The owner lifts a full filter basket out of a pool robot with two wet fingers, and this is the grip for it. The load is 20 N of wet debris.

The basket is polypropylene. Its mouth is 48 mm wide between the long walls, with a flat rim round it, 4.7 mm wide on the side toward the robot's middle and 7.7 mm on the other. The grip goes across the mouth at mid-length and must stay on for good. Above it the closed lid slopes: its underside is 31 mm over the rim at the inner wall and 20 mm at the outer wall. Debris is tipped out past the grip, so it shouldn't block the mouth. It is used in chlorinated water. Two go in each robot, 20,000 a year.

The grip is polypropylene like the basket, so the two can be welded and there is no screw to lose. It is a narrow arch, only 4.4 mm thick, which leaves the mouth open for emptying.

Its back slopes with the lid, about 24 mm above the rim at the inner side and 14 mm at the outer, and clears the lid by some 6 mm. Underneath, 39 mm is free between the legs, enough for two fingers, which can also reach down into the basket.

Each leg goes 6 mm down inside the wall with under 0.2 mm of play, and a shoulder of 3.5 to 4 mm rests on the rim. That sets the height for welding. The weld is ultrasonic. The legs stand clear of the walls, so under flat shoulders nothing would melt first, and the weld couldn't be trusted to hold. Each shoulder therefore has a ridge across the middle of its underside, 0.6 mm high and 1.2 mm wide at its root, which melts until the shoulder sits on the rim. Over the two roots, each 4.4 mm long, 20 N pulls with about 2 MPa, and polypropylene bears some 30. With 20 N in the middle of a 43 mm span, the 5.7 mm deep bar bends with 215 N mm, about 9 MPa. The mould parts on the middle plane, and both faces taper 2 degrees from it.

The model, in build123d:

```python
"""Cassette handle: the grip of the filter basket, drawn at its place in the robot.

Z is up, and the basket's rim lies at Z = 235. Y runs across the mouth, away from the robot's middle; X = 0 is the basket's mid-length.
"""

import math
from build123d import *

THIN = 2.5
DRAFT = 0.75
TUB_Z = 230
SHELF_Z = 118
CHAMBER_Z = TUB_Z + THIN
CASSETTE_Y = (106, 155)
CASSETTE_Z = (SHELF_Z + THIN + 0.3, CHAMBER_Z + THIN)
CASSETTE_WALL = 2
WELD_RIDGE = 0.6  # height and half the width of the ridges that melt first in the weld; they are drawn unmelted, so they reach into the basket's rim


def across(x):
    """Sketch plane at x, with Y to the right and Z up."""
    return Plane.YZ.offset(x)


def outline(*points, grow=0):
    """A closed outline. (u, v, r) is a corner with its radius; (u, v) is a point that the arc between two corners passes."""
    edges, count = [], len(points)
    if sum(p[0] * q[1] - q[0] * p[1] for p, q in zip(points, points[1:] + points[:1])) < 0:
        points = points[::-1]
    for k, p in enumerate(points):
        a, b = points[(k + 1) % count], points[(k + 2) % count]
        if len(p) == 3:
            edges.append(Edge.make_line(p[:2], a[:2]) if len(a) == 3 else Edge.make_three_point_arc(p[:2], a, b[:2]))
    face = Face(Wire(edges))
    for u, v, r in (p for p in points if len(p) == 3 and p[2]):
        face = face.fillet_2d(r, [min(face.vertices(), key=lambda c: math.dist((c.X, c.Y), (u, v)))])
    if grow:
        grown = face.outer_wire().offset_2d(grow, kind=Kind.INTERSECTION).edges()
        face = Face(Wire([e if e.geom_type in (GeomType.LINE, GeomType.CIRCLE) else Edge.make_three_point_arc(e @ 0, e @ 0.5, e @ 1) for e in grown]))
    return face if Plane(face).z_dir.Z > 0 else -face


def lean(height, draft=DRAFT):
    return height * math.tan(math.radians(draft))


high = CASSETTE_Z[1]
spread = lean(high - CASSETTE_Z[0] - CASSETTE_WALL) - CASSETTE_WALL - 0.15
near, far = CASSETTE_Y[0] - spread, CASSETTE_Y[1] + spread
ridge = lambda y: [(y - WELD_RIDGE, high, 0), (y, high - WELD_RIDGE, 0), (y + WELD_RIDGE, high, 0)]
outer = [(near - 3.5, high, 0), *ridge(near - 1.75), (near, high, 0), (near, high - 6, 0), (near + 4, high - 6, 0), (near + 5, high + 19, 6), (far - 4, high + 9, 6), (far - 4, high - 6, 0), (far, high - 6, 0), (far, high, 0), *ridge(far + 2), (far + 4, high, 0)]
back = [(far + 1, high + 14, 8), (near - 1, high + 26, 10)]
with BuildPart() as part:
    side = across(0) * outline(*outer, *back)
    extrude(side, 2.2, taper=2)
    extrude(-side, 2.2, taper=2)

result = part.part
```
